- Holds the fixed run of a hanging cable chain against the front of a robot's aluminium mast column, and keeps it from swinging out sideways.
- Datum: floor for heights, the column's inner face for sideways sizes, its front face for depth. The column is 62 mm wide sideways at its middle. Its outer corner in front is rounded 12 mm: the flat front face ends at 46 mm sideways, and 3 mm further back the column reaches 54 mm.
- The chain runs from 17 to 79 mm sideways and 5 to 33 mm in front; its end bracket comes within 2 mm of the column.
- Column threads: M4, 27 mm sideways, at 700, 1350, 2000 and 2650 mm up.
- A 16 mm cable hole at 27 mm sideways, 2770 mm up, stays open.
- Chain end and junction box need M4 threads at 62 mm sideways, 2676, 2696, 2750 and 2780 mm up. The box ends at 2800 mm.
- With the lift lowest, the fixed run begins 354 mm up.
- Load about 40 N; 5 to 35 °C.
- 200 a year.

The guide is a long angle, laser-cut from 2 mm galvanised sheet and folded once, so it needs no paint. Two millimetres is all the room behind the chain's bracket. It runs from 330 to 2800 mm, which covers the fixed run at every lift height.

The back strip covers 43 to 80 mm sideways, which leaves the cable hole open. Four tabs reach in to the column's threads. The flange stands 3 mm outside the chain and comes 32 mm forward, almost to its front.

The top screw has a round hole and carries the weight. The other three have upright slots with 1 mm of travel each way. Steel and aluminium differ by 1950 mm x 11.5 x 10⁻⁶ x 30 K = 0.7 mm over the row.

Four 5.4 mm holes take clinch nuts, which stand clear beside the column's rounded corner.

The part in OpenSCAD (millimetres):

```openscad
// Chain guide.
//
// z is the height above the floor. The column's front face is x = 144, with the chain toward -x;
// its inner face is y = 330, and sideways sizes run from there toward +y.

$fn = 96;
eps = 0.01;

CLEAR = 4.5;  // M4, ISO 273 medium
CLINCH = 5.4;  // M4 self-clinching nuts: hole
SHEET = 2;  // covers, trays and guides
MAST_X = 224;
MAST_Y = 330;
COLUMN_W = 160;
CELL_V = 27;
CHAIN_T = 28;
CHAIN_Y1 = 409;
CHAIN_TOP = 2800;
CHAIN_BOX = 70;
CHAIN_PLUG = 22;
CHAIN_START = CHAIN_TOP - CHAIN_BOX - CHAIN_PLUG;
CHAIN_BOX_SCREWS_UP = [20, 50];
CHAIN_SCREW_Y = 392;
CHAIN_SCREWS_DOWN = [12, 32];
GUIDE_Z0 = 330;
GUIDE_Y = 412;
GUIDE_SCREWS_Z = [700, 1350, 2000, 2650];
GUIDE_SLOT_TRAVEL = 2;  // the guide hangs on its top screw; the others stand in upright slots

back = MAST_X - COLUMN_W / 2;
inner = CHAIN_Y1 - 36;
tab = MAST_Y + CELL_V - 9;
tab_h = 30;
bend = GUIDE_Y - SHEET;
bend_r = SHEET;  // inside radius
hinge = [back - SHEET - bend_r, bend];

function arc(c, r, from, to, n = $fn / 4) =
    [for (i = [0:n]) let (a = from + (to - from) * i / n) c + r * [cos(a), sin(a)]];

// The bent sheet, seen from above
module section() {
    polygon(concat(
        [[back - SHEET, inner], [back, inner]],
        arc(hinge, bend_r + SHEET, 0, 90),
        [[hinge[0] - CHAIN_T, bend + bend_r + SHEET], [hinge[0] - CHAIN_T, bend + bend_r]],
        arc(hinge, bend_r, 90, 0)
    ));
}

// Through the sheet on the column's front face
module hole(y, z, d) {
    translate([back - SHEET - eps, y, z])
        rotate([0, 90, 0])
            cylinder(d = d, h = SHEET + 2 * eps);
}

module slot(y, z, travel, d) {
    hull()
        for (up = [-travel / 2, travel / 2])
            hole(y, z + up, d);
}

difference() {
    union() {
        translate([0, 0, GUIDE_Z0])
            linear_extrude(CHAIN_TOP - GUIDE_Z0)
                section();
        for (z = GUIDE_SCREWS_Z)
            translate([back - SHEET, tab, z - tab_h / 2])
                cube([SHEET, inner - tab + 1, tab_h]);
    }

    hole(MAST_Y + CELL_V, GUIDE_SCREWS_Z[3], CLEAR);
    for (i = [0:2])
        slot(MAST_Y + CELL_V, GUIDE_SCREWS_Z[i], GUIDE_SLOT_TRAVEL, CLEAR);

    for (down = CHAIN_SCREWS_DOWN)
        hole(CHAIN_SCREW_Y, CHAIN_START - down, CLINCH);
    for (up = CHAIN_BOX_SCREWS_UP)
        hole(CHAIN_SCREW_Y, CHAIN_START + CHAIN_PLUG + up, CLINCH);
}
```
